- Guides a 13.5 kg battery into a patrol robot through its rear hatch, and holds it there while driving.
- Datum: the battery's lower front edge when home. The path rises 11° rearward; distances run along it.
- Battery: 172 mm wide, 330 mm long. In front, a tongue 100 wide, 12 long and 3 thick, centred 14 mm above its underside. Behind, a 3 mm foot with two holes for M5, 112 mm apart, at 339 mm.
- Four upright 25 mm square steel posts, centred at 36 and 280 mm, inner faces 185 mm apart, carry the part.
- The hatch's sill is at 550 mm.
- A fuse board 110 mm wide lies underneath from 367 mm on, and must be reached from above with the battery in.
- Load: the battery's weight at the outer end, doubled for rough handling: 265 N.
- 120 a year, indoors.

The posts are steel, so a bent steel channel can be welded straight between them. It is 1.9 mm sheet, 185 mm wide outside, with 25 mm sides that leave the battery 4.6 mm each way.

At the front a 28 mm lip stops the battery. Its 112 × 4 mm slot takes the tongue and holds it down, so only the rear needs bolts, where a hand can reach. A bridge from 300 to 356 mm carries them; its 7 mm holes locate the collars of weld nuts.

Behind the bridge the floor is open 124 mm wide, which bares the fuse board and leaves two runners. They overhang the rear posts by about 250 mm. With 265 N at the end, that is 66 N m on two angles of 0.36 cm³ each, or 92 MPa, well under the steel's 235 MPa. The sides' rear corners are cut back 18 mm.

CAD program (build123d, mm):

```python
"""Battery slide. It rises from between the posts to the sill of the hatch. Its lip stops the battery and holds its tongue down; the power board is reached between its runners."""

import math
from build123d import *

CUT = Mode.SUBTRACT
FAR = 700
THIN = 1.9
TUBE = 25
POST_X = 105
BATTERY = (172, 330, 214)
BATTERY_FOOT = 18
BATTERY_TONGUE = (100, 12, 3)
TONGUE_Z = 14
SLIDE_Y, SLIDE_Z, SLIDE_L, SLIDE_RISE, SLIDE_SIDE, SLIDE_GAP, SLIDE_R = -165, 118, 545, 11, 25, 124, 2.5


def folded(plane, points, thickness, radius, width=2 * FAR):
    """Bent sheet, even about the plane. One of its faces follows the points; the sheet lies to their left, or to the right if the thickness is negative."""
    def beside(k):
        ways = [(Vector(b) - Vector(a)).normalized() for a, b in zip(points[max(k - 1, 0):k + 1], points[max(k - 1, 0) + 1:k + 2])]
        left = sum((Vector(-way.Y, way.X) for way in ways), Vector()).normalized()
        return Vector(points[k]) + left * (thickness / left.dot(Vector(-ways[0].Y, ways[0].X)))

    near, far = [Vector(point) for point in points], [beside(k) for k in range(len(points))]
    with BuildPart() as sheet:
        with BuildSketch(plane) as section:
            Polygon(*near, *reversed(far), align=None)
            for k in range(1, len(points) - 1):
                inward = math.copysign(1, (near[k] - near[k - 1]).cross(near[k + 1] - near[k]).Z) * thickness > 0
                for corner, r in ((near[k], radius + abs(thickness) * inward), (far[k], radius + abs(thickness) * (not inward))):
                    fillet(section.vertices().sort_by_distance(corner)[0], r)
        extrude(amount=width / 2, both=True)
    return sheet.part


def grid(place, across, along):
    """Four places on a rectangle about a place; two if one side is 0."""
    return [place * Pos(x, y, 0) for x in sorted({-across / 2, across / 2}) for y in sorted({-along / 2, along / 2})]


SLIDE_AT = Pos(0, SLIDE_Y, SLIDE_Z) * Rot(SLIDE_RISE, 0, 0)
BATTERY_AT = SLIDE_AT * Pos(0, BATTERY[1] / 2, 0)


def battery_bolts(place=BATTERY_AT):
    return grid(place * Pos(0, (BATTERY[1] + BATTERY_FOOT) / 2, 0), BATTERY[0] - 60, 0)


half, (width, _, thick), bridge = POST_X - TUBE / 2, BATTERY_TONGUE, BATTERY[1] + BATTERY_FOOT / 2
with BuildPart() as slide:
    add(folded(Plane.XZ.offset(-(SLIDE_L + 8) / 2), [(-half, SLIDE_SIDE), (-half, -THIN), (half, -THIN), (half, SLIDE_SIDE)], THIN, SLIDE_R, SLIDE_L - 8))
    chamfer(slide.edges().filter_by(Axis.X).group_by(Axis.Z)[-1].group_by(Axis.Y)[-1], 18)
    add(folded(Plane.YZ, [(0, 2 * TONGUE_Z), (0, 0), (12, 0)], -THIN, SLIDE_R, width + 40))
    with BuildSketch():
        with Locations((0, BATTERY[1] / 2)):
            RectangleRounded(SLIDE_GAP, BATTERY[1] - 60, 15)
        with Locations((0, SLIDE_L)):
            RectangleRounded(SLIDE_GAP, 2 * (SLIDE_L - bridge - 17), 6)
        with Locations(*battery_bolts(SLIDE_AT.inverse() * BATTERY_AT)):
            Circle(3.5)
    extrude(amount=-THIN, mode=CUT)
    with BuildSketch(Plane.XZ):
        with Locations((0, TONGUE_Z)):
            RectangleRounded(width + 12, thick + 1, 1)
    extrude(amount=THIN, mode=CUT)

result = slide.part
```
